The job is the long middle piece of a tie rod that keeps a gripper head upright while the arm lifts. The rod's two pins are 1480 mm apart. At each end a threaded end piece takes up the first 105 mm from the pin, and it will be made to suit your piece.

The rod lies in a hollow beam with 72 × 92 mm of clear space, and moves about 15 mm up and down in it. It is pushed, not pulled: 0.5 kN in normal work, and allow 2 kN for knocks at the gripper. The air is dry, but nobody will repaint the inside of that beam. Twenty a year.

A long rod in compression fails by buckling, so a tube makes better use of the steel than a bar. A 25 × 3 mm tube has a second moment of about 12,800 mm⁴. Over 1480 mm between pins it buckles at π² × 210,000 × 12,800 / 1480² = 12 kN, six times the knock. Strength isn't the limit, so plain S235 does.

At 25 mm it leaves more than 20 mm on every side within the beam, through the whole movement.

The length is 1480 − 2 × 105 = 1270 mm, sawn square at both ends. The 19 mm bore takes the end pieces' spigots, and they are welded in. The finished rod is zinc-plated after welding, since the weld would burn off an earlier coat.

The part in CadQuery (millimetres):

```python
"""Tie tube."""

import cadquery as cq

FORE_L = 1480
ROD_END = (50, 25, 77, 30)  # SI20 to DIN ISO 12240-4: eye, ball width, length, shank
TIE_D = 25
TIE_WALL = 3
STUD_THREAD = 46
STUD_IN = 28
STUD_COLLAR = 10
STUD_X = ROD_END[2] - STUD_IN
TIE_START = STUD_X + STUD_THREAD + STUD_COLLAR

TIE_L = FORE_L - 2 * TIE_START

result = (
    cq.Workplane("XY")
    .circle(TIE_D / 2)
    .circle(TIE_D / 2 - TIE_WALL)
    .extrude(TIE_L)
)
```
